- Rear wall of a cabinet, 436 wide, z 29 to 759. x from the middle, seen from the front; z from the bench.
- Joined for good to a plinth and a deck; 4 mm pins set the deck at x ±190, z 363.
- Cover screws M4, 17 ahead of the rear face: z 48, 279, 510, 741; x 0, ±190.
- Two 120 mm fans blow out at (140, 280) and (0, 615); 4.8 mm screws on a 105 square. The upper moves about 24 L/s. Air also enters through this wall, above and below the deck.
- Valve block inside, M4: x −97, 56; z 153, 207. Through the wall: pump port, 34.6 across corners, at (0, 161); gas ports, 16.2 across corners, at x −85, −45, 42, z 186.
- Snap-in sockets at z 100: 36 × 28 at x 170; 32 × 25 at 115; 14 × 14 at 75; 20 × 20 at −160.
- Protective earth: two M4 studs welded to the inside at (170, 50) and (195, 50). The covers are earthed through their screws.
- Fingers must stay out. Yearly need: 100.

This wall has many openings, so a laser-cut blank suits it: the number of openings adds cutting time but no tools. It is 2 mm DC01 steel, folded with 27 mm flanges on four sides that stiffen it and carry the covers' clinch nuts, then powder-coated after welding. The earth studs, the clinch nuts and the lands round both are masked first, since paint there would break the protective earth.

All air openings are slots 6 mm wide, too narrow for a finger. Each fan has 13 of them at a pitch of 8.5 mm, shortened toward top and bottom to follow the fan's circle. Intake slots are 60 × 6: twenty above the deck in two columns and nineteen below it in one. The upper twenty have about 7,000 mm² in all, so even the whole 24 L/s would pass at only 3.4 m/s.

The ports get round holes of 36 and 20 mm, so their hexagons pass and they can be screwed into the valve block from outside.

CAD program (FreeCAD, mm):

```python
"""Rear panel. Origin in the middle of its rear face, 394 above the bench; y points up and z forward, into the cabinet."""

import FreeCAD as App
import Part
from FreeCAD import Vector

WIDTH = 438
HEIGHT = 760
FRAME_T = 2
COVER_T = 1
M4_CLEAR = 4.5
M4_CLINCH = 5.4
PLINTH_Z = 29
FRAME_FLANGE = 27
COVER_EDGE = 17
FRAME_W, FRAME_TOP = WIDTH - 2 * COVER_T, HEIGHT - COVER_T
FRAME_Z = (PLINTH_Z + FRAME_TOP) / 2
SIDE_SCREW_Z = [48 + 231 * i for i in range(4)]
TOP_SCREW_X = (-190, 0, 190)
DECK_Z = 375
PILOT_D, PILOT_X, PILOT_Z = 4, (-190, 190), DECK_Z - 12  # pins through these holes set the deck in the frames for welding
BLOCK_Z = 215
VENT_X = 42
FEED_X = (-85, -45)
UPPER = -29
LOWER = -54
BLOCK_SCREWS = [(x, z) for x in (-97, 56) for z in (-8, -62)]
FAN_AT, FAN_HOLES = [(140, 280), (0, 615)], 105
INTAKE_SLOTS = [(x, z) for x in (-160, 160) for z in range(400, 491, 10)] + [(-160, z) for z in range(140, 321, 10)]
INLET, INLET_AT, OUTLET, OUTLET_AT = (36, 28), (170, 100), (32, 25), (115, 100)
REMOTE, REMOTE_AT, FUSE, FUSE_AT = (20, 20), (-160, 100), (14, 14), (75, 100)


def square(side, at=(0, 0)):
    return [(at[0] + i * side / 2, at[1] + j * side / 2) for i in (-1, 1) for j in (-1, 1)]


FAN_SCREWS = [p for at in FAN_AT for p in square(FAN_HOLES, at)]
SMALL_VALVE_X = (*FEED_X, VENT_X)


def rounded_block(across, length, h, r, z=0):
    """Block standing on height z, its two lower edges along y rounded."""
    block = Part.makeBox(across, length, h, Vector(-across / 2, -length / 2, z))
    edges = [e for e in block.Edges if e.BoundBox.YLength > 1 and e.CenterOfMass.z < z + h / 4]
    return block.makeFillet(r, edges)


def folded(across, h, t, length):
    """Sheet channel along y, folded on an inside radius of t, its flanges toward +z."""
    inside = rounded_block(across - 2 * t, length, h, t, t)
    return rounded_block(across, length, h, 2 * t).cut(inside)


def pan(w, d, h, t):
    """A folded tray, its outer face on z = 0 and four flanges toward +z."""
    ends = folded(d, h, t, w - 4 * t).rotated(Vector(0, 0, 0), Vector(0, 0, 1), 90)
    return folded(w, h, t, d - 4 * t).fuse(ends).removeSplitter()


def round_holes(points, d):
    return [Part.makeCylinder(d / 2, 5, Vector(x, y, 0)) for x, y in points]


def slot_hole(x, y, length, width):
    r = width / 2
    a = length / 2 - r
    outline = Part.Wire([
        Part.LineSegment(Vector(x - a, y - r, 0), Vector(x + a, y - r, 0)).toShape(),
        Part.Arc(Vector(x + a, y - r, 0), Vector(x + a + r, y, 0), Vector(x + a, y + r, 0)).toShape(),
        Part.LineSegment(Vector(x + a, y + r, 0), Vector(x - a, y + r, 0)).toShape(),
        Part.Arc(Vector(x - a, y + r, 0), Vector(x - a - r, y, 0), Vector(x - a, y - r, 0)).toShape(),
    ])
    return Part.Face(outline).extrude(Vector(0, 0, 5))


def frame():
    """Rear panel: a tray with holes in its flanges for the covers' clinch nuts."""
    side_holes = [
        Part.makeCylinder(M4_CLINCH / 2, WIDTH, Vector(-WIDTH / 2, z - FRAME_Z, COVER_EDGE), Vector(1, 0, 0))
        for z in SIDE_SCREW_Z
    ]
    top_holes = [
        Part.makeCylinder(M4_CLINCH / 2, 5, Vector(x, FRAME_TOP - FRAME_Z, COVER_EDGE), Vector(0, -1, 0))
        for x in TOP_SCREW_X
    ]
    pilots = round_holes([(x, PILOT_Z - FRAME_Z) for x in PILOT_X], PILOT_D)
    return pan(FRAME_W, FRAME_TOP - PLINTH_Z, FRAME_FLANGE, FRAME_T).cut(side_holes + top_holes + pilots)


openings = [slot_hole(x, z, 60, 6) for x, z in INTAKE_SLOTS]
openings += round_holes(FAN_SCREWS, 5.5)
openings += round_holes([(0, BLOCK_Z + LOWER)], 36)
openings += round_holes([(x, BLOCK_Z + UPPER) for x in SMALL_VALVE_X], 20)
openings += round_holes([(x, BLOCK_Z + z) for x, z in BLOCK_SCREWS], M4_CLEAR)

# Slots over the 120 mm fans
for i in range(-6, 7):
    slot = round(2 * (58 ** 2 - (8.5 * i) ** 2) ** 0.5) - 6
    openings += [slot_hole(x, y + 8.5 * i, slot, 6) for x, y in FAN_AT]

for size, at in ((INLET, INLET_AT), (OUTLET, OUTLET_AT), (FUSE, FUSE_AT), (REMOTE, REMOTE_AT)):
    block = Part.makeBox(size[0], size[1], 5, Vector(at[0] - size[0] / 2, at[1] - size[1] / 2, 0))
    openings.append(block.makeFillet(0.3, [e for e in block.Edges if e.BoundBox.ZLength > 1]))

result = frame().cut([o.translated(Vector(0, -FRAME_Z, 0)) for o in openings])
Part.show(result)
```
